- Joins a servo motor to a machine frame. Datum: the shaft axis and the motor's flange face.
- Motor: flange 193 mm square with 14 mm corner radii; spigot rim 180 j6 outside, 168 mm inside, 4 mm high. Four M12 screws come from the motor's side on a 215 mm circle, on the diagonals, and reach 16.5 mm past the flange face.
- The shaft end stands 60 mm past the flange face; at least 42 mm must be in front of the plate.
- Frame: 240 mm opening. M8 threads at ±113.5 mm in height, 108 mm to one side and 116 mm to the other. Sideways shift ±3 mm.
- Guard disc, 179 × 5.5 mm, not proud of the front, on four M3 screws on a 120 mm circle. Keep 100 mm open round the shaft.
- Loads: 1500 N belt pull, 86 Nm, 24 kg motor.
- At most 280 mm square. 1,500 a year.

The shaft length settles the section. A 20 mm plate laid flat on the flange would leave 40 mm of shaft, so I sink the flange in a 195 mm square pocket, 7 mm deep, and get 47 mm.

I mill it from 6061-T6 plate, 250 mm square; at this number a casting die would save little on so plain a shape. The spigot rim sits in a ring groove 180.14 mm across and 4.3 mm deep, so the flange face seats first.

The guard lies in a 180 mm recess, 6 mm deep. Between recess and groove only 2.7 mm of metal remains, but that part carries just the guard. The motor's load passes outside it, through 13 mm of M12 thread.

The frame slots are 9 mm wide. Two are closed and two run out to the edge, so the plate slides under two loosened screws. They allow 4 mm of shift one way and 4.5 mm the other. Four M8 screws at about 16 kN grip with 4 × 16 × 0.15 = 9.6 kN, well above the belt pull. Each needs a hardened 16 mm washer: across the slot a bare 13 mm head bears on only 26 mm², at over 600 MPa, and would sink into the aluminium. The washer bears on 65 mm², at about 245 MPa.

The part in build123d (millimetres):

```python
"""Adapter plate."""

import math
from build123d import *

EDGE = 0.5
DIAGONALS = (45, 135, 225, 315)
PLATE, PLATE_T, PLATE_CORNER = 250, 20, 4
PLATE_BORE, RECESS_D, RECESS_DEPTH = 100, 180, 6
SMALL_CIRCLE, SMALL_THREAD = 120, 3
SLOT_W, SLOT_L, SLOT_SPAN = 9, 18, 227
CLOSED_SLOT_AT, OPEN_SLOT_AT = -108, 112
POCKET, POCKET_CORNER, POCKET_DEPTH, WEB_D, WEB_RELIEF = 195, 12, 7, 164, 0.5  # the flange lies in a pocket in the back
PLATE_FACE = POCKET_DEPTH - PLATE_T
BOLT_CIRCLE = 215
BOLT = 12
SPIGOT_D, SPIGOT_H = 180, 4
SPIGOT_SEAT_D = SPIGOT_D + 0.14
SPIGOT_SEAT = SPIGOT_H + 0.3
DOWN = (Align.CENTER, Align.CENTER, Align.MAX)


def polar(radius, angle):
    return radius * math.cos(math.radians(angle)), radius * math.sin(math.radians(angle))


def section(corners):
    """Half section to revolve about Z, from corners (diameter, z) or (diameter, z, fillet)."""
    with BuildSketch(Plane.XZ) as half:
        with BuildLine():
            Polyline(*[(c[0] / 2, c[1]) for c in corners], close=True)
        make_face()
        for d, z, radius in (c for c in corners if len(c) == 3):
            fillet(half.vertices().sort_by_distance((d / 2, z, 0))[0], radius)
    return half.sketch


def from_rear(circle, angles, station):
    return Locations(*[Pos(*polar(circle / 2, a), station) for a in angles])


def drill(d, depth):
    Cylinder(d / 2, depth, align=DOWN, mode=Mode.SUBTRACT)


floor = PLATE_FACE + RECESS_DEPTH
with BuildPart() as plate:
    with BuildSketch(Plane.XY.offset(PLATE_FACE)):
        RectangleRounded(PLATE, PLATE, PLATE_CORNER)
    extrude(amount=PLATE_T)
    with BuildSketch():
        RectangleRounded(POCKET, POCKET, POCKET_CORNER)
    extrude(amount=POCKET_DEPTH, mode=Mode.SUBTRACT)
    chamfer([e for k in (0, -1) for e in plate.edges().group_by(Axis.Z)[k]], EDGE)
    with BuildSketch(Plane.XY.offset(PLATE_FACE)):
        with Locations((CLOSED_SLOT_AT, SLOT_SPAN / 2), (CLOSED_SLOT_AT, -SLOT_SPAN / 2)):
            SlotOverall(SLOT_L, SLOT_W)
        with Locations((PLATE / 2, SLOT_SPAN / 2), (PLATE / 2, -SLOT_SPAN / 2)):
            SlotCenterToCenter(PLATE - 2 * OPEN_SLOT_AT, SLOT_W)
    extrude(amount=PLATE_T, mode=Mode.SUBTRACT)
    revolve(section([(0, PLATE_FACE), (RECESS_D + 2 * EDGE, PLATE_FACE), (RECESS_D, PLATE_FACE + EDGE), (RECESS_D, floor), (PLATE_BORE + 2 * EDGE, floor),
                     (PLATE_BORE, floor + EDGE), (PLATE_BORE, -WEB_RELIEF), (WEB_D, -WEB_RELIEF), (WEB_D, -SPIGOT_SEAT), (SPIGOT_SEAT_D, -SPIGOT_SEAT),
                     (SPIGOT_SEAT_D, -EDGE), (SPIGOT_SEAT_D + 2 * EDGE, 0), (0, 0)]), Axis.Z, mode=Mode.SUBTRACT)
    with from_rear(BOLT_CIRCLE, DIAGONALS, 0):
        drill(BOLT, PLATE_T)
    with from_rear(SMALL_CIRCLE, DIAGONALS, 0):
        drill(SMALL_THREAD, PLATE_T)

result = plate.part
```
